In each hip and knee drive of a powered leg exoskeleton, a slider travels along a screw and turns the joint through a crank. This part joins slider to crank; two work side by side in every drive.

- Upper pin on the slider: 12 mm diameter. Lower pin on the crank: 8 mm; it stands 4 mm out of the crank's flank, which is in line with the slider's, and its end has a 0.5 mm chamfer. The pins are parallel, 90 mm apart.
- Room along the pins: 4.5 mm, between the slider's flank and the frame's wall.
- Round the upper pin the slider is relieved to a radius of 11 mm.
- Load: up to 2.4 kN in each, push or pull, when the brake holds 3.7 kN of thrust at the worst angle.
- Motion: it rocks about 24 degrees on the upper pin and 100 on the lower, without regreasing.
- Dry indoor use.
- 40 a year.

The narrow gap decides this part. A 4 mm plate leaves 0.25 mm on each side, and the parts beside it keep it on its pins.

In push it could buckle sideways. A 12 × 4 mm bar of 7075-T6, 90 mm between pins, buckles at about 5.6 kN, against 2.4. In pull the eyes are weakest: each has a ring 3.5 mm wide, so 2,400 N / (2 × 3.5 × 4 mm) = 86 MPa.

As no one will grease it, the bores are 14 and 10 mm, for pressed-in steel-backed PTFE bushes. The smaller bush starts 0.25 mm from the crank, and its pin's full diameter ends at 3.5 mm, so it bears on 3.25 mm. It sees 2,400 / (8 × 3.25) = 92 MPa while the brake holds; such bushes stand about 250 at rest. The upper eye is 21 mm across and clears the slider's relief by 0.5 mm.

The outline is laser cut from plate, with 15 mm radii where the bar meets the eyes. The bores are then reamed, with a 0.5 mm lead-in for the bushes.

The part in FreeCAD (millimetres):

```python
"""Link."""

import math

import FreeCAD as App
import Part
from FreeCAD import Vector

LINK = 90
BUSH_D = 10
LINK_T = 4
LINK_W = 12
EYE_D = 17
TRUNNION_BUSH_D = 14
TRUNNION_EYE_D = 21
LEAD_IN = 0.5


def holes(shape, points, out, d, depth, lead_in=0):
    """Holes that enter at points of a face which looks toward out."""
    for p in points:
        shape = shape.cut(Part.makeCylinder(d / 2, depth, p, -out))
        if lead_in:
            shape = shape.cut(Part.makeCone(d / 2 + lead_in, d / 2 - lead_in, 2 * lead_in, p, -out))
    return shape


# Where the sides of the bar meet the two eyes
y = LINK_W / 2
x1 = math.sqrt((TRUNNION_EYE_D / 2) ** 2 - y ** 2)
x2 = LINK - math.sqrt((EYE_D / 2) ** 2 - y ** 2)

plan = Part.Wire([
    Part.Arc(Vector(x1, y, 0), Vector(-TRUNNION_EYE_D / 2, 0, 0), Vector(x1, -y, 0)).toShape(),
    Part.LineSegment(Vector(x1, -y, 0), Vector(x2, -y, 0)).toShape(),
    Part.Arc(Vector(x2, -y, 0), Vector(LINK + EYE_D / 2, 0, 0), Vector(x2, y, 0)).toShape(),
    Part.LineSegment(Vector(x2, y, 0), Vector(x1, y, 0)).toShape(),
])
link = Part.Face(plan).extrude(Vector(0, 0, LINK_T))

# The four upright edges between bar and eyes
corners = [e for e in link.Edges if e.BoundBox.ZLength > LINK_T / 2]
link = link.makeFillet(15, corners)

for x, d in ((0, TRUNNION_BUSH_D), (LINK, BUSH_D)):
    link = holes(link, [Vector(x, 0, LINK_T)], Vector(0, 0, 1), d, LINK_T, lead_in=LEAD_IN)

result = link
Part.show(result)
```
